This plate is the deck of a small robot claw. It carries the servo and the pivot of the second jaw. Datum: midway between the two jaw axes, x to the rear, y towards the second jaw, in mm.

- Servo shaft at (0, -14.5). A 9 mm hub passes through the plate, and a 20 mm disc turns 0.8 mm above it.
- Servo hung below on four M3 hexagon standoffs, 4.7 across flats, at (±5, -29.15) and (±5, 20.35).
- M4 self-clinching stud at (0, 14.5), pointing up. At servo stall it takes 160 N sideways, 5 mm above the plate.
- Rear channel below, with M3 screws at (20.5, ±20.3).
- Nothing may pass x = 26.8, where the arm begins.
- Indoors, dry, handled by children; light weight matters.
- 2,000 a year, with no money for dies.

Everything here is a hole in one plane, so I cut the plate by laser from 1.9 mm 6061-T6, then tumble and anodise it. That needs no die.

The stud's 160 N, 5 mm up, stands 5.95 mm from the middle of the sheet's thickness and makes 952 N mm. If a strip with only 8 mm of metal beside the hole took it all, the stress would be 6 × 952 / (8 × 1.9²) = 198 MPa, below yield.

The shaft hole is 21 mm, larger than the disc, so a disc that sits low drops into the hole and doesn't rub. Servo and channel screws get 3.2 mm holes, which leave play to set the servo's position against the stud.

On the servo's side the plate widens to y = -32.3, because two standoffs stand at -29.15 and need a full seat. The rear edge stops at x = 25.5 and has a wide notch. The nose has two spare M3 holes, and there is a third beside the servo screws. Outer corners are rounded to at least 2 mm for hands.

CAD program (build123d, mm):

```python
"""Top plate."""

from math import radians, tan
from build123d import *

SHEET = 1.9  # the stock gauge for 2 mm sheet
CORNER_R = 2
M3_CLEAR = 3.2
M4 = 4
PIVOT_PITCH = 29
DRIVEN, FOLLOWER = -1, 1  # the side of y on which each jaw lies
PITCH_R = PIVOT_PITCH / 2
REAR_SCREW_X, REAR_SCREW_Y = 20.5, 20.3
FRAME_HALF, FRAME_REAR, NOTCH_HALF, NOTCH_X = 27, 25.5, 13.7, 16
NOSE_X, NOSE_HALF, NOSE_SLOPE, NOSE_ROUND = -18.3, 7.5, 25, 6
NOSE_HOLE_X, NOSE_HOLE_Y, SPARE_HOLE_AT = -14.8, 4.6, (13, -27)
TOP_APRON = 32.3
APRON_END = 13
APRON_FOOT = 20
OUTPUT_HOLE = 21
SERVO_L = 40.4
SERVO_AXIS = 10.1
SERVO_MID = SERVO_L / 2 - SERVO_AXIS
EAR_PITCH = (10, 49.5)


def corners_at(sketch, points, within=0.01):
    return [v for v in sketch.vertices() if any((Vector(v) - Vector(p)).length < within for p in points)]


EAR_HOLES = [(i * EAR_PITCH[0] / 2, SERVO_MID + j * EAR_PITCH[1] / 2) for j in (-1, 1) for i in (-1, 1)]
PIVOT = {side: (0, side * PITCH_R) for side in (DRIVEN, FOLLOWER)}
SERVO_SCREWS = [(x, y + PIVOT[DRIVEN][1]) for x, y in EAR_HOLES]
REAR_SCREWS = [(REAR_SCREW_X, k * REAR_SCREW_Y) for k in (-1, 1)]


def plate_outline(apron):
    def cheek(y):
        return (NOSE_X + (abs(y) - NOSE_HALF) * tan(radians(NOSE_SLOPE)), y)

    nose = [(NOSE_X, NOSE_HALF), (NOSE_X, -NOSE_HALF)]
    rim = [cheek(-apron), (APRON_END, -apron), (APRON_FOOT, -FRAME_HALF), (FRAME_REAR, -FRAME_HALF), (FRAME_REAR, -NOTCH_HALF),
           (NOTCH_X, -NOTCH_HALF), (NOTCH_X, NOTCH_HALF), (FRAME_REAR, NOTCH_HALF), (FRAME_REAR, FRAME_HALF), cheek(FRAME_HALF)]
    with BuildSketch() as plate:
        Polygon(*nose, *rim, align=None)
        fillet(corners_at(plate, nose), NOSE_ROUND)
        fillet(corners_at(plate, rim), CORNER_R)
        with Locations(*REAR_SCREWS, (NOSE_HOLE_X, -NOSE_HOLE_Y), (NOSE_HOLE_X, NOSE_HOLE_Y)):
            Circle(M3_CLEAR / 2, mode=Mode.SUBTRACT)
    return plate.sketch


outline = plate_outline(TOP_APRON)
with BuildPart() as plate:
    extrude(outline, amount=SHEET)
    with Locations(PIVOT[DRIVEN]):
        Hole(OUTPUT_HOLE / 2)
    with Locations(PIVOT[FOLLOWER]):
        Hole(M4 / 2)
    with Locations(SPARE_HOLE_AT, *SERVO_SCREWS):
        Hole(M3_CLEAR / 2)

result = plate.part
```
